- Drives one track of a 375 kg robot, at 50 rpm and up to 300 N m, both ways.
- Datum: the axis and the chain's middle plane.
- Chain: stainless, pitch 38.1 mm, 26 links to a turn. Hinge knuckles are 13 mm across and 76 mm wide. The slats' inner faces lie 3.5 mm outside the pitch line. From the middle of each slat a guide pin, 7 mm across, points 26 mm inward.
- Hub: a spigot of 165.9 mm, and a flange of 246 mm that bears 27 mm outboard of the middle plane. Three M10 bolts on a 212 mm circle, spaced 120°.
- Mud, grit and water, no lubrication. The chain stretches with wear and shrinks in the cold.
- 60 a year.

Twenty-six links of 38.1 mm put the pitch circle at a radius of 158 mm. In steel, a ring of that size would weigh about 19 kg. In acetal it is about 3.5 kg, and it runs dry against stainless knuckles. The blank is turned, then the tooth gaps are milled.

The guide pins need a way through, so there are two rows of teeth, each 18 mm wide, with a groove of 260 mm diameter between them. I cut 52 gaps, at half the chain's pitch. The chain uses every second one, so a worn sprocket gets fresh seats when the chain is laid one gap over.

Teeth rise 2 mm above the pitch line. The slats cross that circle as chords, and the tips stay about 0.5 mm short of them. Flanks lean 15° and each knuckle has 0.9 mm of play, so a stretched or cold chain rides up instead of jamming.

At 300 N m each bolt pushes with 940 N. Over 54 mm of width that is 1.7 MPa, little for acetal.

The model, in FreeCAD:

```python
"""Sprocket. Its axis is z, which points outboard; the chain's middle plane lies at z = 285, not at 0."""

import math
import FreeCAD as App
import Part
from FreeCAD import Vector

CLEARANCE = {3: 3.4, 4: 4.5, 5: 5.5, 6: 6.6, 8: 9, 10: 11, 12: 13}
UP = Vector(0, 0, 1)


def polar(radius, angle, centre=(0, 0)):
    return centre[0] + radius * math.cos(math.radians(angle)), centre[1] + radius * math.sin(math.radians(angle))


def bolt_circle(d, count, start=0, centre=(0, 0)):
    return [polar(d / 2, start + k * 360 / count, centre) for k in range(count)]


TRACK_Y = 285
KNUCKLE_D = 13
SLAT_T = 3
HORN_H = 26
CLEAT_H = 11
SLAT_IN = KNUCKLE_D / 2 - SLAT_T  # from the pitch line to the face that the wheels run on
WHEEL_D = 182
WHEEL_Z = CLEAT_H + SLAT_T + WHEEL_D / 2
FIXED_X = (-243, 390)
SPROCKET, SPROCKET_R, SPROCKET_TEETH, SPROCKET_W = (-488, 178), 158, 52, 54
SPROCKET_OUT, SPROCKET_RIM = TRACK_Y + SPROCKET_W / 2, 282
TOOTH_TIP, TOOTH_FLANK, TOOTH_PLAY = 2, 15, 0.9  # above the pitch line; the flanks' lean; a knuckle's play along the pitch line
HUB_FLANGE_D = 246
HUB_SPIGOT = 166
SPROCKET_BOLTS = bolt_circle(212, 3, 76)


def leaving_angle(a, b):
    """Where a taut loop round circles (u, v, radius), listed anticlockwise, leaves circle a for circle b."""
    return math.degrees(math.atan2(b[1] - a[1], b[0] - a[0]) - math.acos((a[2] - b[2]) / math.dist(a[:2], b[:2])))


TOOTH_PHASE = leaving_angle((*SPROCKET, SPROCKET_R), (FIXED_X[0], WHEEL_Z, WHEEL_D / 2 - SLAT_IN))


def tooth_gap(z):
    """On the x axis: a knuckle's seat, drawn out by its play, between flanks that a worn or cold chain rides up."""
    r, lean = KNUCKLE_D / 2, math.radians(TOOTH_FLANK)
    play = TOOTH_PLAY / 2
    half = play + r / math.cos(lean) + 3 * math.tan(lean)

    def seat(angle, side):
        u, v = polar(r, angle, (SPROCKET_R, play))
        return Vector(u, side * v, z)

    middle, end = 135 + TOOTH_FLANK / 2, 90 + TOOTH_FLANK
    low, high = Vector(SPROCKET_R + 3, -half, z), Vector(SPROCKET_R + 3, half, z)
    return Part.Face(Part.Wire([
        Part.LineSegment(low, high).toShape(),
        Part.LineSegment(high, seat(end, 1)).toShape(),
        Part.Arc(seat(end, 1), seat(middle, 1), seat(180, 1)).toShape(),
        Part.LineSegment(seat(180, 1), seat(180, -1)).toShape(),
        Part.Arc(seat(180, -1), seat(middle, -1), seat(end, -1)).toShape(),
        Part.LineSegment(seat(end, -1), low).toShape(),
    ]))


def make_sprocket():
    """Two rows of teeth at half the chain's pitch, with a groove for its guide pins between them."""
    inner, tip, bore = SPROCKET_OUT - SPROCKET_W, SPROCKET_R + TOOTH_TIP, HUB_SPIGOT / 2
    groove = SPROCKET_R - HORN_H - 2
    rows = [
        (bore, inner), (tip, inner), (tip, TRACK_Y - 9), (groove, TRACK_Y - 9),
        (groove, TRACK_Y + 9), (tip, TRACK_Y + 9), (tip, SPROCKET_OUT), (bore, SPROCKET_OUT),
    ]
    section = Part.Face(Part.makePolygon([Vector(x, 0, z) for x, z in rows + rows[:1]]))
    sprocket = section.revolve(Vector(0, 0, 0), UP, 360)

    gap = tooth_gap(inner).extrude(UP * SPROCKET_W)
    sprocket = sprocket.cut([gap.rotated(Vector(0, 0, 0), UP, TOOTH_PHASE + k * 360 / SPROCKET_TEETH) for k in range(SPROCKET_TEETH)])

    base = Vector(0, 0, SPROCKET_OUT - 2)
    recess = Part.makeCylinder(SPROCKET_RIM / 2, 2, base).cut(Part.makeCylinder(HUB_FLANGE_D / 2, 2, base))
    sprocket = sprocket.cut(recess)

    sprocket = sprocket.cut([Part.makeCylinder(CLEARANCE[10] / 2, SPROCKET_W + 10, Vector(x, y, inner)) for x, y in SPROCKET_BOLTS])
    return sprocket.removeSplitter()


result = make_sprocket()
Part.show(result)
```
